This is the rear body of a 66 kg spraying drone, 1,000 a year, hosed down daily; with x aft of the aircraft's middle and z above the floor, it joins two 20 x 40 mm rails (y ±148, undersides z 526.5, ends x 170, M6 bolts at x 112 and 154), two 22 mm legs (x 133, y ±148) and three arm roots. The side roots are 47 mm high, at x 217, y ±187, z 618, pointing 69° outward, each on two upright M5 bolts 14 mm either side of its axis and its M6 hinge bolt 29 mm forward of it, with their moments tied across by separate bars; the tail root, 48 mm round with a flat 23.5 mm below its axis, lies at y 0, z 584, on M5 bolts at x 268 and 302, and its rotor lifts 255 N at x 873. A 10 kg battery, 112 x 250 mm, drops in at x 104 to 216, with grooves at x 126 and 192 and a latch at x 159 on its left (-y) side, and a power board lies behind it at z 615, under a cover on a rim at z 645. Each side wall carries a clip for a folded front arm, at x 120, z 607, on four M4 screws.

So many seats at different heights suit one moulding, and 1,000 a year carries the tool. Glass-filled nylon gives stiffness and stands the washing. Walls are 3.5 mm, ribs mostly 2.4 to 2.7 mm, and upright faces have draft, which thins the skirt below the floor to 1.9 mm at its lower edge. Four slides form the openings for roots and rails; leg bores and the side roots' bolt holes are drilled afterwards in a jig.

The battery bay is open toward the aircraft's middle. Two pointed ribs in each side guide the pack, which hangs on their points, and a 4 mm keeper takes its latch. Behind the bay the floor steps up to z 560.5, where the tail root's flat lies. Its lift prises at that floor, so webs run beneath it at y ±24, about 36 mm deep by the bay and shallower aft, with bosses for the root's bolts tied to them.

Shoulders with gussets enclose the side roots. Leg sockets reach down to z 465 and are tied to the skirt. Posts carry the power board and the cover's screws.

The part in FreeCAD (millimetres):

```python
"""Tail box. The spray tank sits between it and the nose box."""

import math

import FreeCAD as App
import Part
from FreeCAD import Vector

END_Z, ARM_STEP = 584, 34  # nose and tail arms; the front pair lies one step lower, the rear pair one higher
END_HINGE_X = 350
SIDE_HINGE = (217, 187)
SIDE_ANGLE = 69
FRONT_Z, REAR_Z = END_Z - ARM_STEP, END_Z + ARM_STEP
HINGE_D = 48
HINGE_FLAT = 23.5
PIN_DROP = 29
END_BOLTS, SIDE_BOLTS = (-48, -82), (-14, 14)  # along the root, and across it
END_BOSS_D = 14
END_BOSS_H = 16
BAR_X, BAR_W = 238, 20
WALL = 3.5
RIB = 2.4
DRAFT = 0.6
FLOOR, SKIRT = FRONT_Z - HINGE_FLAT, 505
UNDER, PLATFORM = FLOOR - WALL, END_Z - HINGE_FLAT
BOX_X, BOX_Y, WALL_LEAN = 100, 165, 1.2  # the face toward the tank; half the width at the nose box's rim
NOSE_RIM, TAIL_RIM = 590, REAR_Z + HINGE_FLAT + WALL
TAIL_Y = BOX_Y + (TAIL_RIM - NOSE_RIM) * math.tan(math.radians(WALL_LEAN))
TAIL_PLAN = [(BOX_X, -TAIL_Y), (BOX_X, TAIL_Y), (250, TAIL_Y), (326, 62), (326, -62), (250, -TAIL_Y)]
BAY_X = 216
BAY_Y = 125.5
BAY_R = 6
COVER_GAP = 1.4
TAIL_SEAT = TAIL_RIM + COVER_GAP
TAIL_WELLS = ((164, 172), (308, 62))
HOOD = [(-62, -62), (20, -30.5), (20, 14), (8, 41), (-6, 44), (-62, 66)]  # along the arm, and toward the side it folds to
WINDOW_X, WINDOW_FAR = 174, BAR_X + BAR_W / 2 + 0.3
DRAIN_X, DRAIN_D = 188, 9  # in the floor, where the rear radar's lead leaves by one
WEB_X = 166
END_BOSS_TIE = 24  # ribs tie the end root's bosses to the webs
GUIDE_X, GUIDE_W, GUIDE_PROUD, GUIDE_L, GUIDE_POINT = (126, 192), 5, 4, 80, 30  # two pointed ribs in each side of the bay
KEEPER_X = 159
KEEPER_W = 20
KEEPER_H = 4
RAIL_Y = 148
RAIL_W = 20
RAIL_H = 40
RAIL_BOLTS = (112, 154)
RAIL_HOLE = 6.6
RAIL_TOP = FLOOR + RAIL_H
CLIP_X = 120
CLIP_RISE = 56
CLIP_OUT = 61
CLIP_SCREWS = [(x, z) for x in (-12, 12) for z in (-18, 18)]
PILOT = 3.4
POST_OD = 8.5
POWER_Z = 615
POWER_POSTS = [(x, side * y) for x, y in ((253, 15), (306, 36)) for side in (-1, 1)]
LEG_D = 22
LEG_X = sum(RAIL_BOLTS) / 2
LEG_SOCKET = 465
LEG_BOLT_Z = 477
LEG_TOP = UNDER - 8
LEG_BORE = 22.25
SIDES = (-1, 1)


def sin(angle):
    return math.sin(math.radians(angle))


def cos(angle):
    return math.cos(math.radians(angle))


def tan(angle):
    return math.tan(math.radians(angle))


def oblong(x0, x1, y0, y1):
    return [(x0, y0), (x1, y0), (x1, y1), (x0, y1)]


def outline(points, z, corner=0, grow=0):
    """A level wire through points, with rounded corners if asked."""
    area = sum(a[0] * b[1] - b[0] * a[1] for a, b in zip(points, points[1:] + points[:1]))
    corners = [Vector(x, y, z) for x, y in (points if area > 0 else points[::-1])]
    if grow:
        runs = [(b - a).normalize() for a, b in zip(corners, corners[1:] + corners[:1])]
        normals = [Vector(run.y, -run.x, 0) for run in runs]
        corners = [p + (normals[i - 1] + normals[i]) * (grow / (1 + normals[i - 1].dot(normals[i])))
                   for i, p in enumerate(corners)]
    if not corner:
        return Part.makePolygon(corners + corners[:1])
    arcs = []
    for i, p in enumerate(corners):
        before = (corners[i - 1] - p).normalize()
        after = (corners[(i + 1) % len(corners)] - p).normalize()
        half = before.getAngle(after) / 2
        reach = corner / math.tan(half)
        middle = (before + after).normalize() * (corner / math.sin(half) - corner)
        arcs.append((p + before * reach, p + middle, p + after * reach))
    edges = []
    for i, arc in enumerate(arcs):
        edges.append(Part.LineSegment(arcs[i - 1][2], arc[0]).toShape())
        edges.append(Part.Arc(*arc).toShape())
    return Part.Wire(edges)


def loft(start, end):
    return Part.makeLoft([start, end], True, True)


def prism(points, z0, z1, taper=0, corner=0, grow=0):
    """An outline at z0, drawn up or down to z1 and narrowing by the draft angle."""
    start = outline(points, z0, corner, grow)
    if not taper:
        return Part.Face(start).extrude(Vector(0, 0, z1 - z0))
    lean = abs(z1 - z0) * tan(taper)
    return loft(start, outline(points, z1, corner and corner - lean, grow - lean))


def block(x0, x1, y0, y1, z0, z1):
    return Part.makeBox(x1 - x0, y1 - y0, z1 - z0, Vector(x0, y0, z0))


def rod(start, end, d, d_end=None):
    """A cylinder or cone between two points."""
    start = Vector(*start)
    run = Vector(*end) - start
    if d_end is None:
        return Part.makeCylinder(d / 2, run.Length, start, run)
    return Part.makeCone(d / 2, d_end / 2, run.Length, start, run)


def boss(x, y, z0, z1, d):
    """An upright post or cored hole, d across at its tip z1, with draft toward its root z0."""
    return rod((x, y, z0), (x, y, z1), d + 2 * abs(z1 - z0) * tan(DRAFT), d)


def rib(start, end, z0, z1, thick=RIB):
    """An upright rib, thick at its root z0, with draft toward its tip z1."""
    a, b = Vector(*start, 0), Vector(*end, 0)
    side = (b - a).normalize().cross(Vector(0, 0, thick / 2))
    return prism([(p.x, p.y) for p in (a + side, a - side, b - side, b + side)], z0, z1, DRAFT)


def trim(shape, point, normal):
    """Takes off all that lies beyond a plane."""
    return shape.cut(Part.makeCylinder(1000, 1000, point, normal))


def mirrored(shapes):
    """The shapes, and their mirror images on the other side."""
    return shapes + [shape.mirror(Vector(0, 0, 0), Vector(0, 1, 0)) for shape in shapes]


def on_hood(along, across, side):
    """x and y of a point by a side hinge: along the arm, and across it toward the side it folds to."""
    return (SIDE_HINGE[0] + along * cos(SIDE_ANGLE) - across * sin(SIDE_ANGLE),
            side * (SIDE_HINGE[1] + along * sin(SIDE_ANGLE) + across * cos(SIDE_ANGLE)))


def hood_window(side):
    """Plan of the socket for a side root: it opens straight sideways."""
    corners = [(WINDOW_FAR, 120), (WINDOW_FAR + 2.5, 300), (WINDOW_X - 2.5, 300), (WINDOW_X, 140), (222, 134)]
    return [(x, side * y) for x, y in corners]


def add_hoods(box, z):
    """The two shoulders that take the side roots."""
    wall = BOX_Y + (z + HINGE_FLAT - NOSE_RIM) * tan(WALL_LEAN)
    hoods, pockets = [], []
    for side in SIDES:
        hoods.append(prism([on_hood(*p, side) for p in HOOD], z + HINGE_FLAT + WALL, z - HINGE_FLAT - WALL, DRAFT))
        pocket = [(x, side * y) for x, y in ((WINDOW_X - 3.2, wall - 0.8), (WINDOW_X - 3.2, 190), (147, wall - 0.8))]
        pockets.append(prism(pocket, z - HINGE_FLAT - WALL, z + HINGE_FLAT, 0.7, 2.8))
    return box.fuse(hoods).removeSplitter().cut(pockets)


def box_windows(z):
    """The openings in the box's walls: for the left root, the right root, both rails, and the end root."""
    windows = []
    for side in SIDES:
        hood = prism(hood_window(side), z - 30, z + 30)
        for up in SIDES:  # a slight wedge, which the root's flats match
            normal = Vector(-cos(SIDE_ANGLE) * tan(DRAFT), -side * sin(SIDE_ANGLE) * tan(DRAFT), up)
            hood = trim(hood, Vector(*on_hood(0, 0, side), z + up * (HINGE_FLAT + 0.1)), normal)
        windows.append(hood)
    for side in SIDES:
        windows.append(block(BOX_X - 10, BOX_X + 8, side * RAIL_Y - RAIL_W / 2 - 0.2, side * RAIL_Y + RAIL_W / 2 + 0.2,
                             FLOOR, RAIL_TOP + 0.2))
    end = rod((300, 0, END_Z), (440, 0, END_Z), HINGE_D + 0.2)
    windows.append(trim(end, Vector(370, 0, PLATFORM), Vector(0, 0, -1)))
    return windows


def add_fixings(box):
    """Leg sockets, the end root's bosses, and their bolt holes."""
    root_bolts = [END_HINGE_X + along for along in END_BOLTS]
    posts, holes = [], []
    for side in SIDES:
        x, y = LEG_X, side * RAIL_Y
        posts.append(boss(x, y, UNDER + 1, LEG_SOCKET, LEG_D + 6))
        posts.append(prism(oblong(x - 10, x + 10, y + side * 8, y + side * 14), UNDER + 1, SKIRT + 1, DRAFT))  # tied to the skirt
        holes.append(boss(x, y, LEG_SOCKET, UNDER, LEG_D - 2))
        for x, d in ((RAIL_BOLTS[0], RAIL_HOLE), (RAIL_BOLTS[1], RAIL_HOLE), (DRAIN_X, DRAIN_D)):
            holes.append(rod((x, y, UNDER), (x, y, FLOOR), d))
    for x in root_bolts:
        posts.append(boss(x, 0, PLATFORM - 1, PLATFORM - END_BOSS_H, END_BOSS_D))
        posts.append(rib((x, -END_BOSS_TIE), (x, END_BOSS_TIE), PLATFORM - 1, PLATFORM - END_BOSS_H, WALL))
        holes.append(boss(x, 0, PLATFORM - END_BOSS_H, PLATFORM, 5.5))
    return box.fuse(posts).removeSplitter().cut(holes)


def clip_holes():
    """Holes for the screws of the transport clips on the side walls."""
    z = END_Z - ARM_STEP + CLIP_RISE + CLIP_OUT * sin(WALL_LEAN)
    y = BOX_Y + (z - NOSE_RIM) * tan(WALL_LEAN)
    holes = []
    for side in SIDES:
        out, up = Vector(0, side * cos(WALL_LEAN), -sin(WALL_LEAN)), Vector(0, side * sin(WALL_LEAN), cos(WALL_LEAN))
        for along, rise in CLIP_SCREWS:
            seat = Vector(CLIP_X + along, side * y, z) + up * rise
            holes.append(rod(seat + out * 0.5, seat - out * (WALL + 1), 5))
    return holes


def box_drillings(z):
    """Holes that are drilled through in a jig."""
    holes = clip_holes()
    for side in SIDES:
        holes.append(rod((LEG_X, side * (RAIL_Y + 16), LEG_BOLT_Z), (LEG_X, side * (RAIL_Y - 16), LEG_BOLT_Z), 4.5))
        for across, d in ((SIDE_BOLTS[0], 5.5), (SIDE_BOLTS[1], 5.5), (PIN_DROP, 6.6)):
            at = on_hood(0, across, side)
            holes.append(rod((*at, z + HINGE_FLAT + WALL), (*at, z - HINGE_FLAT - WALL), d))
    return holes


def leg_bores():
    """The cored sockets are drilled straight; each leg stands on the rim of the drill's cone."""
    bores = []
    for side in SIDES:
        x, y = LEG_X, side * RAIL_Y
        bores.append(rod((x, y, LEG_SOCKET), (x, y, LEG_TOP), LEG_BORE))
        bores.append(rod((x, y, LEG_TOP), (x, y, LEG_TOP + 0.3 * LEG_BORE), LEG_BORE, 0))
    return bores


def tail_hull(inset=0, top=TAIL_RIM):
    """The box's outer block, less an inset: its walls draw in below the rim, and its underside rises to the rear."""
    hull = block(0, 400, -250, 250, SKIRT + inset, top)
    for a, b in zip(TAIL_PLAN, TAIL_PLAN[1:] + TAIL_PLAN[:1]):
        run = Vector(b[0] - a[0], b[1] - a[1], 0).normalize()
        normal = Vector(-run.y * cos(WALL_LEAN), run.x * cos(WALL_LEAN), -sin(WALL_LEAN))
        hull = trim(hull, Vector(*a, TAIL_RIM) - normal * inset, normal)
    normal = Vector(544 - SKIRT, 0, 160 - 326).normalize()
    return trim(hull, Vector(160, 0, SKIRT) - normal * inset, normal)


def bay(grow=0):
    """The battery's bay, open toward the tank."""
    return prism(oblong(BOX_X - 20, BAY_X, -BAY_Y, BAY_Y), TAIL_RIM + 1, SKIRT - 1, -DRAFT, corner=BAY_R + grow, grow=grow)


def tail_step(grow=0):
    """Behind the bay the floor steps up to the tail arm."""
    return prism(oblong(BAY_X + WALL + 2, 400, -200, 200), PLATFORM - WALL + grow, SKIRT - 1, -WALL_LEAN, grow=grow)


def tail_room(inset=WALL):
    room = trim(tail_hull(inset, TAIL_RIM + 1), Vector(200, 0, UNDER + inset), Vector(0, 0, -1))
    return room.cut([bay(inset), tail_step(inset)])


def tail_underside():
    step = PLATFORM - WALL
    underside = tail_step().fuse(block(BOX_X, 400, -200, 200, SKIRT - 1, UNDER))
    lean = (TAIL_RIM - step) * tan(WALL_LEAN)
    return underside.common(prism(TAIL_PLAN, step, SKIRT - 1, -DRAFT, grow=-WALL - lean))


def tail_ribs():
    ribs = []
    for side in SIDES:
        ribs.append(rib((BAY_X + 2, side * 118), (300, side * 118), PLATFORM - 1, PLATFORM + 8))
        ribs.append(rib((210, side * BAY_Y), (210, side * 170), FLOOR - 1, PLATFORM, RIB + 0.3))
        for y in (52, 100):
            ribs.append(rib((BAY_X, side * y), (330, side * y), PLATFORM - 1, PLATFORM + 8))
    return ribs[0].fuse(ribs[1:]).common(tail_room(WALL / 2))


def tail_webs():
    webs = []
    top = PLATFORM - WALL + 1
    for side in SIDES:
        for y, z in ((24, SKIRT + 12), (76, 545)):
            webs.append(rib((BAY_X + WALL, side * y), (330, side * y), top, z, RIB + 0.3))
        webs.append(rib((236, side * 128), (236, side * 170), top, SKIRT + 12, RIB + 0.3))
        webs.append(rib((WEB_X, side * (BAY_Y + WALL)), (WEB_X, side * 170), UNDER + 1, SKIRT, RIB + 0.3))
    for x in (258, 285):
        webs.append(rib((x, -170), (x, 170), top, 536, RIB + 0.3))
    return webs[0].fuse(webs[1:]).common(tail_hull(WALL / 2))


def tail_box_moulding():
    box = add_hoods(tail_hull(), REAR_Z)
    shelf = REAR_Z - HINGE_FLAT - WALL + 1
    gussets = []
    for side in SIDES:
        for across, wall in ((-25, -17), (0, -27)):  # gussets under each shoulder
            gussets.append(loft(*[
                outline([on_hood(s, t, side) for s, t in oblong(wall, end, across - half, across + half)], z)
                for z, end, half in ((shelf, 18, 1.6), (PLATFORM - 8, wall + 1.5, 1.1))]))
    box = box.fuse(gussets).removeSplitter()
    box = box.cut([tail_underside(), bay(), tail_room()])
    box = box.cut(box_windows(REAR_Z))
    box = box.fuse([tail_ribs(), tail_webs()]).removeSplitter()

    face, root = BAY_Y - GUIDE_PROUD, BAY_Y + WALL - 1
    (wing_x, wing_y), (post_x, post_y) = TAIL_WELLS
    posts = []
    for x in GUIDE_X:  # the pack slides down these ribs, and hangs on their points
        posts.append(prism(oblong(x - GUIDE_W / 2, x + GUIDE_W / 2, face, root), TAIL_RIM, TAIL_RIM - GUIDE_L, DRAFT))
        rows = ((0, GUIDE_W / 2, 0), (3, GUIDE_W / 2 - 3 * tan(GUIDE_POINT), 1))  # height, half width, drawn in
        posts.append(loft(*[outline(oblong(x - half, x + half, face + lean, BAY_Y - lean / 4), TAIL_RIM + z)
                            for z, half, lean in rows]))
    for end in (TAIL_SEAT, TAIL_SEAT - 16):  # posts for the cover's screws
        posts.append(boss(wing_x, wing_y, TAIL_RIM, end, POST_OD - 0.3))
    posts.append(boss(post_x, post_y, PLATFORM - 1, TAIL_SEAT, POST_OD))
    posts = mirrored(posts)
    posts.append(prism(oblong(KEEPER_X - KEEPER_W / 2, KEEPER_X + KEEPER_W / 2, -face, -root), TAIL_RIM, TAIL_RIM - KEEPER_H, DRAFT))
    for x, y in POWER_POSTS:
        posts.append(boss(x, y, PLATFORM - 1, POWER_Z, 7.5))
    box = box.fuse(posts).removeSplitter()

    holes = [rod((x, y, TAIL_SEAT), (x, y, TAIL_SEAT - 14.5), PILOT, PILOT - 0.3) for x, y in TAIL_WELLS]
    holes.append(boss(post_x, post_y, PLATFORM - WALL, TAIL_SEAT - 17, 4.4))
    holes = mirrored(holes)
    for x, y in POWER_POSTS:
        holes.append(rod((x, y, POWER_Z), (x, y, POWER_Z - 11), 2.4, 2.2))
        holes.append(boss(x, y, PLATFORM - WALL, POWER_Z - 13, 3.8))
    return add_fixings(box.cut(holes))


def make_tail_box():
    box = tail_box_moulding().cut(leg_bores())
    return box.cut(box_drillings(REAR_Z)).removeSplitter()


result = make_tail_box()
Part.show(result)
```
